Closing the rear side of a drone's flat body, this wall also carries a small status lamp. It stands between two plates whose inner faces are 44 mm apart. Each plate is 3 mm thick and has two slots, 2.2 mm wide and 27.2 mm long between their rounded ends, centred 29.5 mm either side of the wall's middle. Metal hinge roots at the ends leave 164 mm of length. Roots and spacers hold the plates together, so the wall sees only minor shear and knocks. The lamp is 24 mm wide, 28 mm high and weighs 8 g; it is taped outside at the wall's middle. Its lead ends in a plug that needs a 10 mm hole, later closed by a grommet with a 1 mm lip. Sealant is laid round the inside. The place is wet, and we need 300 a year.

With so little load, the wall can be light sheet that doesn't corrode: 2 mm phenolic laminate, cut out on a router with no tool of its own.

It needs no screws. Two tabs on each long edge, 27 mm long, stand in the plates' slots, and the plates trap the wall when they are screwed together. The body of the wall is 43.8 mm high, 0.2 less than the gap, so it can't hold the plates apart. Over the tabs it is 49.8 mm, which keeps their ends just below the plates' faces. Their corners are chamfered 1 mm to find the slots. A 2.2 mm round relief beside each tab lets the shoulders seat in spite of the cutter's radius.

The length is 163 mm, which leaves about 0.5 mm at each end for sealant. The 10 mm lead hole lies 22 mm from the middle, so the grommet's lip clears the lamp by 4 mm.

CAD program (build123d, mm):

```python
"""Lamp wall."""

from build123d import *

PLATE_T = 3
BODY_GAP = 44
WALL_T = 2
WALL_L = 163
TAB_AT, TAB_L, TAB_PLAY = 29.5, 27, 0.2
WALL_HOLE_D = 10
LAMP_HOLE = (-22, 0)
hole_at = LAMP_HOLE

with BuildPart() as wall:
    with BuildSketch() as side:
        Rectangle(WALL_L, BODY_GAP - TAB_PLAY)
        with Locations((-TAB_AT, 0), (TAB_AT, 0)):
            Rectangle(TAB_L, BODY_GAP + 2 * PLATE_T - TAB_PLAY)
        chamfer(side.vertices().group_by(Axis.Y)[0] + side.vertices().group_by(Axis.Y)[-1], 1)
        with GridLocations(2 * TAB_AT, BODY_GAP - TAB_PLAY, 2, 2):
            with Locations((-TAB_L / 2 - 1.1, 0), (TAB_L / 2 + 1.1, 0)):
                Circle(1.1, mode=Mode.SUBTRACT)  # reliefs, so that the shoulders seat
    extrude(amount=WALL_T)
    if hole_at:
        with Locations(hole_at):
            Hole(WALL_HOLE_D / 2)

result = wall.part
```
